The frame of an equipment cabinet stands on this floor, which bolts to a wheeled base. The cabinet's sheet skin, 720 x 440 outside, 1.52 thick and with corners of 42, slides down round it. From the middle, six posts with M8 threads lie at x = -230, 55 and 200, y = ±146. Steel rails run on top along both sides, a steel wall 37 deep underneath. A battery 174 x 244, centred at x = -124, must lift out upward with its plugs at both ends, under a screwed hatch. A control unit, 130 x 180 at x = 125, lifts out too, with cables beside it. Two battery cores rise at (59, 110) in a grip for a 20 hole. Cover and scanner screws below, at (-320, 110), (-303, -128), (-263, -168), (-200, ±176), (130, -176), (260, -100), (263, 168), (300, 60) and (303, 128), are driven from above. Fifty a year.

A flat sheet with many openings suits the laser, and S235 welds to the rails above and the wall below. These two stiffen it, so 3.04 is enough, and that still gives the hatch's M3 screws six turns of thread without nuts.

The outline is 715 x 435, which leaves 1 mm to the skin all round. The battery's opening, 230 x 252, is 56 longer than the battery, for the plugs at its ends. The second opening is 178 x 184, and a strip of 26 remains between the two.

The posts get holes of 10 for M8, because welding shifts both halves of the joint. Over each screw in the base is a 12 mm hole, so cover and scanners can be released while the cabinet stays on.

CAD program (CadQuery, mm):

```python
"""Cabinet floor."""

import cadquery as cq

SKIN_T = 1.52
SHEET_T = 3.04
WIDE = {4: 5.5, 6: 7, 8: 10}  # clearance holes where a weldment, a rolled or a formed piece sets the place
LENGTH, WIDTH, CORNER_R = 720, 440, 42
COVER_SCREWS = {-1: [(-320, 110), (-200, -176), (130, -176)], 1: [(-200, 176), (260, -100), (300, 60)]}  # of the front and the rear half, reached through the cabinet's floor
LOAD_POSTS = [(x, y) for x in (-230, 55, 200) for y in (-146, 146)]
WELL = (20, 198, 92)  # between base and cabinet, for cables and to lift the electronic units out: from x, to x, half width
BATTERY_LEAD = (59, 110)
CORD_GRIP_D = 20
SCANNER_X = 303
SCANNER_Y = 168
SCANNER_HOLES = 56
HATCH_X = -121
HATCH_OPENING = (230, 252)
HATCH_SCREWS = [(HATCH_X + x, y) for x in (-50, 50) for y in (-132, 132)]

SCANNERS = [(-SCANNER_X, -SCANNER_Y), (SCANNER_X, SCANNER_Y)]


def scanner_place(x, y, z=0):
    """x points to the scanner's blind back, which faces a corner of the steel wall under the floor."""
    return cq.Location((x, y, z), (0, 0, 1), 45 if x < 0 else 225)


def scanner_screws(place):
    return [place * cq.Location((SCANNER_HOLES / 2, side * SCANNER_HOLES / 2, 0)) for side in (-1, 1)]


def rounded_plate(length, width, radius):
    return (
        cq.Workplane("XY")
        .box(length, width, SHEET_T, centered=(True, True, False))
        .edges("|Z")
        .fillet(radius)
    )


def window(x0, x1, half_width, radius=10):
    return rounded_plate(x1 - x0, 2 * half_width, radius).translate(((x0 + x1) / 2, 0, 0))


SCANNER_SCREWS = [p.toTuple()[0][:2] for x, y in SCANNERS for p in scanner_screws(scanner_place(x, y))]

inset = SKIN_T + 1
floor = (
    rounded_plate(LENGTH - 2 * inset, WIDTH - 2 * inset, CORNER_R - inset)
    .cut(window(*WELL))
    .cut(rounded_plate(*HATCH_OPENING, 5).translate((HATCH_X, 0, 0)))
    .faces(">Z")
    .workplane(origin=(0, 0, SHEET_T))
    .pushPoints(COVER_SCREWS[-1] + COVER_SCREWS[1] + SCANNER_SCREWS)  # for the driver
    .hole(12)
    .pushPoints([BATTERY_LEAD])
    .hole(CORD_GRIP_D)
    .pushPoints(LOAD_POSTS)
    .hole(WIDE[8])
    .pushPoints(HATCH_SCREWS)  # M3 threads
    .hole(3)
)

result = floor
```
